Two telescoping tubes of a cane must slide without metal rubbing on metal. This piece sits on the top end of the inner tube and centres the outer one.

Inner tube: steel, 18.14 mm outside over its coat, bore 13 mm, cut square. Outer tube: anodised aluminium, bore 18.6 mm, sliding about 230 mm and turning half round. It has rows of 8 mm holes that pass over the piece and must not catch on it.

From the inner tube's end there are 28 mm free above, before the outer tube bends, and 150 mm free inside the bore below. At full height the piece takes a side force of about 185 N in the proof test.

It should go in by hand pressure at any angle, and must stay in when the outer tube is pulled off. Some rain gets in. Yearly need: 100,000.

HDPE slides well on anodised aluminium, ignores water and moulds cheaply.

The bearing is a shoulder 18.35 mm across and 4 mm high that rests on the tube's end. It has 0.125 mm of clearance a side in the outer bore, while the coated steel has 0.23, so the plastic touches first. Its top edge is rounded by 1 mm, which leads the outer tube on and helps the edges of the holes ride past.

Below it a 12 mm shank goes into the bore. Its core is 11.1 mm, well clear, and four thin ring fins reach 13.5 mm, half a millimetre over the bore. They fold back as the plug is pushed in and resist being pulled out. Being round, they need no alignment. They taper from 0.8 to 0.5 mm, so they bend near the tip.

The shank is hollow and the shoulder is recessed from above, with walls of 1.4 to 1.7 mm that cool evenly.

The part in CadQuery (millimetres):

```python
"""Guide plug."""

import math

import cadquery as cq

STEM_D = 18
STEM_WALL = 2.5
STEM_BORE = STEM_D - 2 * STEM_WALL
TUBE_D = 22
TUBE_WALL = 1.7  # the most that leaves 0.45 of play on the coated stem
TUBE_BORE = TUBE_D - 2 * TUBE_WALL
GUIDE_D, GUIDE_H, GUIDE_EDGE = TUBE_BORE - 0.25, 4, 1  # runs in the upper tube
SHANK_L, PLUG_WALL = 12, 1.4  # push-in shank
FINS, FIN_PITCH, FIN_H, FIN_ROOT, FIN_TIP = 4, 2.4, 1.2, 0.8, 0.5  # its thin ring fins
FIN_OVER = 0.5  # the guide plug's fins are so much wider than the stem's bore, and fold back in it
DRAFT = 1

slope = math.tan(math.radians(DRAFT))
crest = (STEM_BORE + FIN_OVER) / 2
root = crest - FIN_H
hollow = root - PLUG_WALL  # radius at the open end of the shank
pocket = GUIDE_D / 2 - PLUG_WALL - GUIDE_EDGE / 4  # radius at the top of the guide
floor = pocket - (GUIDE_H - PLUG_WALL) * slope

# half section, from the shank's open end up its outside and back down the inside
section = [(hollow, -SHANK_L), (root, -SHANK_L)]
for k in range(FINS, 0, -1):
    z = -k * FIN_PITCH
    section += [(root, z - FIN_ROOT), (crest, z - FIN_TIP), (crest, z), (root, z)]
section += [
    (root, 0),
    (GUIDE_D / 2, 0),
    (GUIDE_D / 2 - GUIDE_H * slope, GUIDE_H),
    (pocket, GUIDE_H),
    (floor, PLUG_WALL),
    (hollow - (SHANK_L + PLUG_WALL) * slope, PLUG_WALL),
]


def is_ring(edge, radius):
    return edge.geomType() == "CIRCLE" and abs(edge.radius() - radius) < 1e-4


plug = cq.Workplane("XZ").polyline(section).close().revolve(360, (0, 0, 0), (0, 1, 0))

# fin roots and the outer edge of the shank's end
plug = (
    plug.edges()
    .filter(lambda e: is_ring(e, root) and e.Center().z < -FIN_PITCH / 2)
    .fillet(FIN_ROOT / 2)
)

# upper outer edge of the guide
plug = plug.edges(">Z").edges(cq.selectors.RadiusNthSelector(-1)).fillet(GUIDE_EDGE)

# inner corners at the shoulder and at the pocket's floor
plug = (
    plug.edges()
    .filter(
        lambda e: (is_ring(e, root) and abs(e.Center().z) < 1e-4)
        or (is_ring(e, floor) and abs(e.Center().z - PLUG_WALL) < 1e-4)
    )
    .fillet(GUIDE_EDGE / 2)
)

result = plug
```
